Where a robot's cable conduit reaches the forearm, something must hold its last clamp. Datum: the forearm's flat pad; x forward, y up, z away from the pad (mm).
- Pad: M5 threads at x −22 and 24, y −24 and 26.
- A cable grommet passes into a 22 mm hole in the pad at (10, 11); keep its way open.
- Clamp: a plastic block, 24 × 74 and 56 high, with its upper face at y 41. Two M6 bolts run through it along y, at (x −29, z 31) and (x 25, z 51).
- The conduit turns off beside the clamp. As the elbow swings, it pulls with up to 100 N, 96 mm from the pad.
- Shop air with spatter and dust.
- Needed: 1,000 a year.

The clamp's upper face is square to the pad, so one bend joins the two. The bracket is laser cut from 3 mm DC01 and bent once, and the clamp hangs under its shelf.

The back plate is 64 mm wide and 82 mm high, which covers the four threads. It has a 23 mm hole for the grommet. The shelf reaches 64 mm from the pad. Its outer edge is cut obliquely, along the line of the two bolts, instead of running out square past them.

The weakest section runs through the upper two screw holes, where 53 mm of width is left. With the pull acting 96 mm out, the stress is 100 × 96 / (53 × 3² / 6) ≈ 120 MPa, still below the yield of mild steel. The outer corners are rounded to 6 mm, since cables move beside them. Zinc protects the sheet.

The part in CadQuery (millimetres):

```python
"""Conduit bracket."""

import cadquery as cq

CLEAR = {2.5: 2.9, 3: 3.4, 4: 4.5, 5: 5.5, 6: 6.6, 8: 9, 10: 11, 12: 13.5, 16: 18}

BLOCK_SPAN = 57
CABLE_HOLE, CABLE_HOLE_D = (10, 11), 22
BRACKET_THREADS = [(x, y) for x in (-22, 24) for y in (-24, 26)]

BRACKET_T, BRACKET_TOP, BRACKET_HALF = 3, 44, 32
BRACKET_PLATE = [(-BRACKET_HALF, 8), (-42, 40), (28, 66), (BRACKET_HALF, 55), (BRACKET_HALF, 8)]  # the oblique top, which follows the clamp

inside = BRACKET_TOP - BRACKET_T
lip = BRACKET_PLATE[0][1]

sheet = (
    cq.Workplane("YZ")
    .moveTo(-38, 0)
    .lineTo(BRACKET_TOP - 2 * BRACKET_T, 0)
    .tangentArcPoint((BRACKET_TOP, 2 * BRACKET_T), relative=False)
    .lineTo(BRACKET_TOP, lip)
    .lineTo(inside, lip)
    .lineTo(inside, 2 * BRACKET_T)
    .tangentArcPoint((inside - BRACKET_T, BRACKET_T), relative=False)
    .lineTo(-38, BRACKET_T)
    .close()
    .extrude(BRACKET_HALF, both=True)
    .edges("|Z and <Y")
    .fillet(6)
)

plate = (
    cq.Workplane("XZ", origin=(0, BRACKET_TOP, 0))
    .polyline(BRACKET_PLATE)
    .close()
    .extrude(BRACKET_T)
    .edges("|Y")
    .filter(lambda e: e.Center().z > lip + 1)
    .fillet(6)
)

cable_hole = cq.Workplane("XY").center(*CABLE_HOLE).circle((CABLE_HOLE_D + 1) / 2).extrude(BRACKET_T)
pad_holes = cq.Workplane("XY").pushPoints(BRACKET_THREADS).circle(CLEAR[5] / 2).extrude(BRACKET_T)
clamp_holes = (
    cq.Workplane("XZ", origin=(-2, BRACKET_TOP, 41))
    .polarArray(BLOCK_SPAN / 2, 20, 360, 2)
    .circle(CLEAR[6] / 2)
    .extrude(BRACKET_T)
)

result = sheet.union(plate).cut(cable_hole).cut(pad_holes).cut(clamp_holes)
```
